- Fixes a robot forearm and hand to the robot's arm.
- Arm side: flange to ISO 9409-1-50-4-M6, with a 31.5 mm centring recess, four M6 threads on a 50 mm circle and a 6 mm dowel on the same circle, 45° from two of them.
- Forearm side: a cap with a 63 mm bore comes down over this part and seats on it 10 mm above the mounting face. Four countersunk M4 screws hold the cap from the side, 5.3 mm above the mounting face, at 22.5° from the dowel and every 90° on.
- Opposite the dowel, a supply socket with an 8 mm thread enters from the side, 6 mm above the mounting face. Its cable turns up the middle.
- 4 kg at the hand and the unit's own weight bend the joint with about 22 N m.
- The M6 bolts can't be reached once the cap is on.
- 40 a year.

Since the cap hides the M6 bolts, this has to be a separate piece: it is bolted to the arm first, and the forearm is then set over it and screwed from the side. I turn it from a 6061 slug, with spigot and outside diameter cut in one clamping, which keeps them true to each other; the top is faced in a second.

The spigot is 31.48 mm and 4 mm long. The body is 62.84 mm across, an easy fit in the cap. Counterbores 6.4 mm deep sink the M6 heads below the top face and leave 3.6 mm under them; about 0.9 mm of rim remains outside, thinned to 0.1 mm at the very top by the edge's chamfer.

The M4 threads run in radially, 9.2 mm deep, and at 22.5° they pass between bolts and dowel. Under 22 N m each carries roughly 22,000 / (2 × 31.5) = 350 N, which is light for M4. A 24 mm bore and a 9 mm wide notch make way for cable and socket.

CAD program (FreeCAD, mm):

```python
"""Base flange. The tool's side of ISO 9409-1-50-4-M6: spigot, four through holes and the dowel's hole. It is bolted to the arm first, and the hand is then set over it. z = 0 is the spigot's end; the mounting face lies at z = 4."""

import math

import FreeCAD as App
import Part
from FreeCAD import Vector

PITCHES = {4: 0.7}
FLANGE = 63
FLANGE_SPIGOT = 31.5
FLANGE_BOLTS = 50
MOUNT_Z = 4
FLANGE_TOP = 14
SKIRT_SCREW_Z = 9.3
SKIRT_STATIONS = (22.5, 112.5, 202.5, 292.5)
SOCKET_Z = 10
Z = Vector(0, 0, 1)


def hole(d, at, along, depth):
    return Part.makeCylinder(d / 2, depth, at, along)


def tap(d, at, along, depth, drilled):
    """A thread's hole; a blind one is drilled on to that depth."""
    return [hole(d, at, along, depth), hole(d - PITCHES[d], at, along, drilled)]


def turn(*profile):
    """Revolves corners (radius, z) about z."""
    corners = [Vector(radius, 0, z) for radius, z in profile]
    face = Part.Face(Part.makePolygon(corners + corners[:1]))
    return face.revolve(Vector(0, 0, 0), Z, 360)


def station(angle, radius=0, z=0):
    """A place round the forearm; 0 degrees is the palm side."""
    a = math.radians(angle - 90)
    return Vector(radius * math.cos(a), radius * math.sin(a), z)


def circle_of(diameter, count, z, first=0):
    return [station(first + 360 * k / count, diameter / 2, z) for k in range(count)]


r, spigot = FLANGE / 2 - 0.08, FLANGE_SPIGOT / 2 - 0.01
part = turn((12, 0), (spigot - 0.5, 0), (spigot, 0.5), (spigot, MOUNT_Z), (r, MOUNT_Z), (r, FLANGE_TOP - 0.8), (r - 0.8, FLANGE_TOP), (12, FLANGE_TOP))
part = part.cut(hole(6, station(0, FLANGE_BOLTS / 2), Z, FLANGE_TOP))
for p in circle_of(FLANGE_BOLTS, 4, FLANGE_TOP, 45):
    part = part.cut(hole(6.6, p, -Z, FLANGE_TOP))
    part = part.cut(hole(11, p, -Z, 6.4))

# for the supply socket and its cable
socket_floor = SOCKET_Z - 4.2
part = part.cut(Part.makeBox(9, 40, FLANGE_TOP - socket_floor, Vector(-4.5, 0, socket_floor)))

for s in SKIRT_STATIONS:
    for tool in tap(4, station(s, FLANGE / 2, SKIRT_SCREW_Z), -station(s, 1), 9.2, drilled=11.5):
        part = part.cut(tool)

result = part.removeSplitter()
Part.show(result)
```
